- Lowest deck of a small quadcopter; with a second deck 6 mm above, it clamps four arms. Datum: x aft, y right, x = 0 midway between the motor rows.
- M3 screws pass upward at (-54, ±12.5), (-3.5, ±12.5), (42, ±10), (-38.5, ±10), (-18.5, ±10), and near the arm roots at (-50.5, ±26.2) and (-2.2, ±24.1).
- Arm roots are 12 wide. They run toward motors at (-68, ±94) and (68, ±82), each lifting 16 N.
- Nose cheeks, y = ±12 to ±17, stand on it with M3 screws at (-101, ±14.5).
- A 9 mm buzzer is bonded on top at (-68, 0).
- M2 screws of the deck above, at (7.25, ±12.75) and (32.75, ±12.75), heads 3.8 across, are driven from below afterwards.
- Room: x = -106.6 to 46.3. Air should reach the inside.
- 4,000 a year. The shop has no carbon laminate.

The plate has to join many screws in one plane, so it is a flat sheet: 3 mm phenolic laminate, routed. Carbon would be stiffer, but the shop has none.

At each arm root the outline grows a lobe as wide as the arm, 12 mm. The screw sits on the lobe's middle, 5 mm from its end, which leaves 3.4 mm of laminate beyond the 3.2 mm hole. Arches of 12 and 15 mm radius join front and rear lobes without a sharp notch.

The nose is 35.6 wide under the cheeks and narrows to 28 behind them, where nothing is screwed. Notches reach in to y = ±10 beside the four M2 screws, so a key gets to them with the plate in place.

Two openings let air in. The front one ends at x = -76, ahead of the buzzer. Corners are rounded by 2 mm or more, which a 3 mm cutter can follow.

The part in build123d (millimetres):

```python
"""Bottom plate."""

import functools
import math
from build123d import *

PLATE_T = 3
FRONT_MOTOR, FRONT_SWEEP = (-68, 94), 104.5
REAR_MOTOR, REAR_SWEEP = (68, 82), 39.5
FRONT_POST, MID_POST, REAR_POST = (-54, 12.5), (-3.5, 12.5), (42, 10)
STACK_X, STACK_PITCH = -28.5, 20
M3_HOLE = 3.2
TAIL_END = 46
FRONT_LOBE, REAR_LOBE, LOBE_SCREW_IN = -65, -86, 5
ROOT_HALF = 6
ARCH_Y, ARCH_FRONT, ARCH_REAR = 16, (-42, 12), (-21.5, 15)  # corner's x, radius
CHEEK_Y, CHEEK_T = 12, 5
CHEEK_SCREW_Y = CHEEK_Y + CHEEK_T / 2
CHEEK_FOOT_X = -101
NOSE_END = -105


def outline(corners, radius=0):
    """A face inside the corners (x, y) or (x, y, radius)."""
    if sum(a[0] * b[1] - a[1] * b[0] for a, b in zip(corners, corners[1:] + corners[:1])) < 0:
        corners = corners[::-1]
    radii = [c[2] if len(c) > 2 else radius for c in corners]
    with BuildLine() as line:
        if any(radii):
            FilletPolyline(*[c[:2] for c in corners], radius=radii, close=True)
        else:
            Polyline(*[c[:2] for c in corners], close=True)
    return Face(line.wire())


def both_halves(half):
    return half + [(x, -y, *r) for x, y, *r in reversed(half)]


def pairs(*places):
    return [(x, side * y) for x, y in places for side in (-1, 1)]


def on_arm(motor, sweep, out, across=0, *radius):
    c, s = math.cos(math.radians(sweep)), math.sin(math.radians(sweep))
    return (motor[0] + out * c - across * s, motor[1] + out * s + across * c, *radius)


on_front = functools.partial(on_arm, FRONT_MOTOR, FRONT_SWEEP)
on_rear = functools.partial(on_arm, REAR_MOTOR, REAR_SWEEP)
STACK_FRONT, STACK_REAR = (STACK_X - STACK_PITCH / 2, STACK_PITCH / 2), (STACK_X + STACK_PITCH / 2, STACK_PITCH / 2)
FRONT_BOLT, REAR_BOLT = on_front(FRONT_LOBE - LOBE_SCREW_IN), on_rear(REAR_LOBE - LOBE_SCREW_IN)
POSTS, STACK, BOLTS = pairs(FRONT_POST, MID_POST, REAR_POST), pairs(STACK_FRONT, STACK_REAR), pairs(FRONT_BOLT, REAR_BOLT)
CHEEK_FEET = pairs((CHEEK_FOOT_X, CHEEK_SCREW_Y))
ARCH = [(ARCH_FRONT[0], ARCH_Y, ARCH_FRONT[1]), (ARCH_REAR[0], ARCH_Y, ARCH_REAR[1])]
LOBES = [on_front(FRONT_LOBE, ROOT_HALF, 2), on_front(FRONT_LOBE, -ROOT_HALF, 2), *ARCH, on_rear(REAR_LOBE, ROOT_HALF, 2), on_rear(REAR_LOBE, -ROOT_HALF, 2)]

half = [(NOSE_END, 17.8, 2), (-85, 17.8, 2), (-80, 14, 3), (-60, 14, 2), (-56, 21, 3), *LOBES, (1, 18, 2), (1, 10, 2), (9.5, 10, 2),
        (12.5, 17, 2), (27.5, 17, 2), (30.5, 10, 2), (35, 10, 2), (38, 14.5, 2), (TAIL_END, 14.5, 2)]
with BuildPart() as plate:
    with BuildSketch():
        add(outline(both_halves(half)))
        add(outline(both_halves([(-96, 3, 2), (-92, 6, 2), (-80, 6, 2), (-76, 3, 2)])), mode=Mode.SUBTRACT)  # air inlet
        add(outline(both_halves([(9, 2.5, 2), (14, 6, 2), (27, 6, 2), (32, 2.5, 2)])), mode=Mode.SUBTRACT)
        with Locations(*POSTS, *STACK, *BOLTS, *CHEEK_FEET):
            Circle(M3_HOLE / 2, mode=Mode.SUBTRACT)
    extrude(amount=PLATE_T)

result = plate.part
```
